This is the fixed half of a drone arm's fold joint, six per aircraft, 1,800 a year, outdoors in spray.

Datum: arm axis at the butting face; x outwards, y to the pivot, z up. A 40 mm tube comes from the hub and ends at x = −26; an M3 screw at x = −49 enters it from above. The moving half butts at x = 0 with a flange 25 mm above and below the axis. It turns 118° about an upright 6 mm pin at x = 0, y = 35.2, in a fork 30.7 mm wide whose floor lies at y = 26 when the arm is open, and must stop there. The pin runs in two bushes, 8 mm outside, with flanges 1 mm thick.

Opposite, a sprung 6 mm taper pin slides along y at x = −12.5 and reaches in 5 mm from y = −26.2, into a bush 8 mm across and 6.5 mm long. It must ride in by itself. Peak bending is 56 N m at the face. Leads of 9 and 2.5 mm cross the joint.

The faces butt 25 mm above the pins' middle, so 56 N m pulls pivot and lock with 2.2 kN together. Reamed bores must stay true to the tube's seat, so I mill the part from 6061-T6 in five set-ups and anodise it with the fits masked.

The tube enters a 47 mm sleeve, 42 mm deep, slit 1.6 mm wide and drawn shut by two M4 screws. Behind it a 37 mm way passes the leads, its mouth rounded to 2 mm where they bend.

The knuckle is 28.6 mm high; with both bush flanges it fills the fork with 0.1 mm to spare. Its heel is the stop at 118°.

The lock bush's seat lies 0.1 mm further from the face than the pin, so the taper draws the faces together. It ends 1 mm short of the lead way. A ramp 8.4 mm long and 4.2 mm high pushes the pin back as the arm closes.

CAD program (build123d, mm):

```python
"""Hinge inner. Carries the middle knuckle, whose heel stops the fold, and the seat of the lock's bush."""

import math
from build123d import *

FOLD = 118
M3, M4, M5 = 3, 4, 5
CLEAR = {M3: 3.4, M4: 4.5, M5: 5.5}
TUBE_D = 40
SEAT_D = TUBE_D + 0.1
SLEEVE_D, SLEEVE_L, SLEEVE_DEPTH, WAIST_D, WAIST_L = 47, 50, 42, 43, 6
WIRE_BORE, WIRE_ROUND = 37, 2  # the leads bend over this round when the arm folds
FLANGE_Y = 26
FLANGE_Z = 25
INNER_T = 18
PINCH_L, PINCH_Y, PINCH_Z, PINCH_SCREW_Y, PINCH_SCREWS, PINCH_FILLET = 26, 34.5, 8, 29.5, (7, 19), 5
SLIT_W, SAW_D, SAW_Y, SLIT_L = 1.6, 50, 42, 20
PEG_X = 19
PEG_SEAT_D = 7
PEG_SEAT_Z = 23
PIVOT_Y = 35.2
KNUCKLE_R = 9
KNUCKLE_Z = 14.3
FIT, LEAD_IN = 0.03, 0.4  # the play of a reamed fit or the grip of a pressed bush, and the chamfer at its mouth
BUSH_D = 8
HEEL, KNUCKLE_FOOT = (3, 11), 3  # the stop face, measured along itself
RELIEF_D, RELIEF_OFF = 7, 2.3
RAMP = (8.4, 4.2)  # leads the lock pin in
LOCK_X = -12.5
LOCK_DRAW = 0.1
LOCK_BUSH_D, LOCK_BUSH_L = 8, 6.5
LOW = (Align.CENTER, Align.CENTER, Align.MIN)
HIGH = (Align.CENTER, Align.CENTER, Align.MAX)
CUT = Mode.SUBTRACT


def sin(a):
    return math.sin(math.radians(a))


def cos(a):
    return math.cos(math.radians(a))


def rod(d, start, end):
    """A cylinder between two points."""
    way = Vector(end) - Vector(start)
    return Solid.make_cylinder(d / 2, way.length, Plane(start, z_dir=way))


def turned(*points):
    """A solid of revolution about z through (diameter, z) points."""
    with BuildPart() as part:
        with BuildSketch(Plane.XZ):
            Polygon(*[(d / 2, z) for d, z in points], align=None)
        revolve(axis=Axis.Z)
    return part.part


def near(shapes, *points, within=1.5):
    """The vertices of a sketch that lie at these points."""
    return [v for v in shapes if any(math.dist((v.X, v.Y), p) < within for p in points)]


INNER_END = -INNER_T - SLEEVE_L


def hinge_sleeve(end):
    """The slit sleeve of a hinge half, whose mouth lies at x = end."""
    s = math.copysign(1, end)
    with BuildPart() as part:
        add([rod(SLEEVE_D, (end, 0, 0), (end - s * (SLEEVE_L - WAIST_L), 0, 0)), rod(WAIST_D, (end, 0, 0), (end - s * SLEEVE_L, 0, 0))])
        with BuildSketch(Plane.YZ.offset(end)) as jaws:
            Circle(SLEEVE_D / 2)
            Rectangle(PINCH_Y, 2 * PINCH_Z, align=(Align.MIN, Align.CENTER))
            root = math.sqrt((SLEEVE_D / 2) ** 2 - PINCH_Z ** 2)
            fillet(near(jaws.vertices(), (root, PINCH_Z), (root, -PINCH_Z)), PINCH_FILLET)
        extrude(amount=-s * PINCH_L)
        with BuildSketch():
            SlotCenterPoint((end, SAW_Y), (end - s * SLIT_L, SAW_Y), SAW_D)
        extrude(amount=SLIT_W / 2, both=True, mode=CUT)
        with Locations(*[(end - s * x, PINCH_SCREW_Y) for x in PINCH_SCREWS]):
            Cylinder(CLEAR[M4] / 2, 2 * PINCH_Z, align=LOW, mode=CUT)
            Cylinder(M4 / 2, 2 * PINCH_Z, align=HIGH, mode=CUT)
        with Locations((end - s * PEG_X, 0, PEG_SEAT_Z)):
            Cylinder(PEG_SEAT_D / 2, 2, align=LOW, mode=CUT)
            Cylinder(M3 / 2, 6, align=HIGH, mode=CUT)
    return part.part


def hinge_bore(end):
    """The tube's seat, and the way for the leads with its rounded mouth in the butting face."""
    s, face, r = math.copysign(1, end), -abs(end), WIRE_BORE / 2
    with BuildPart() as part:
        with BuildSketch(Plane.XZ) as section:
            Polygon((0, 0), (SEAT_D / 2 + 0.5, 0), (SEAT_D / 2, -0.5), (SEAT_D / 2, -SLEEVE_DEPTH), (r, -SLEEVE_DEPTH), (r, face), (r + WIRE_ROUND + 0.5, face), (r + WIRE_ROUND + 0.5, face - 1), (0, face - 1), align=None)
            fillet(near(section.vertices(), (r, face)), WIRE_ROUND)
        revolve(axis=Axis.Z)
    return Pos(end, 0, 0) * Rot(0, s * 90, 0) * part.part


def seat(d, depth):
    """A bore down from z = 0, with its lead-in."""
    return turned((0, 0), (d + 2 * LEAD_IN, 0), (d, -LEAD_IN), (d, -depth), (0, -depth))


gap = PIVOT_Y - FLANGE_Y
heel = [(gap * sin(FOLD) + t * cos(FOLD), PIVOT_Y - gap * cos(FOLD) + t * sin(FOLD)) for t in HEEL]
with BuildPart() as part:
    with BuildSketch():
        Polygon((-INNER_T, -FLANGE_Y), (-RAMP[0], -FLANGE_Y), (0, RAMP[1] - FLANGE_Y), (0, FLANGE_Y), (-INNER_T, FLANGE_Y), align=None)
    extrude(amount=FLANGE_Z, both=True)
    with BuildSketch():
        Polygon((-INNER_T, FLANGE_Y), (0, FLANGE_Y), (KNUCKLE_R, PIVOT_Y), *heel, (-KNUCKLE_R, PIVOT_Y + 6), (-INNER_T, FLANGE_Y + KNUCKLE_FOOT), align=None)
        with Locations((0, PIVOT_Y)):
            Circle(KNUCKLE_R)
    extrude(amount=KNUCKLE_Z, both=True)
    add(hinge_sleeve(INNER_END))
    add(hinge_bore(INNER_END), mode=CUT)
    with Locations((RELIEF_OFF, FLANGE_Y - RELIEF_OFF)):
        Hole(RELIEF_D / 2)
    with Locations(Pos(0, PIVOT_Y, KNUCKLE_Z), Pos(0, PIVOT_Y, -KNUCKLE_Z) * Rot(180, 0, 0)):
        add(seat(BUSH_D - FIT, KNUCKLE_Z), mode=CUT)
    with Locations(Pos(LOCK_X - LOCK_DRAW, -FLANGE_Y) * Rot(90, 0, 0)):
        add(seat(LOCK_BUSH_D, LOCK_BUSH_L), mode=CUT)

result = part.part
```
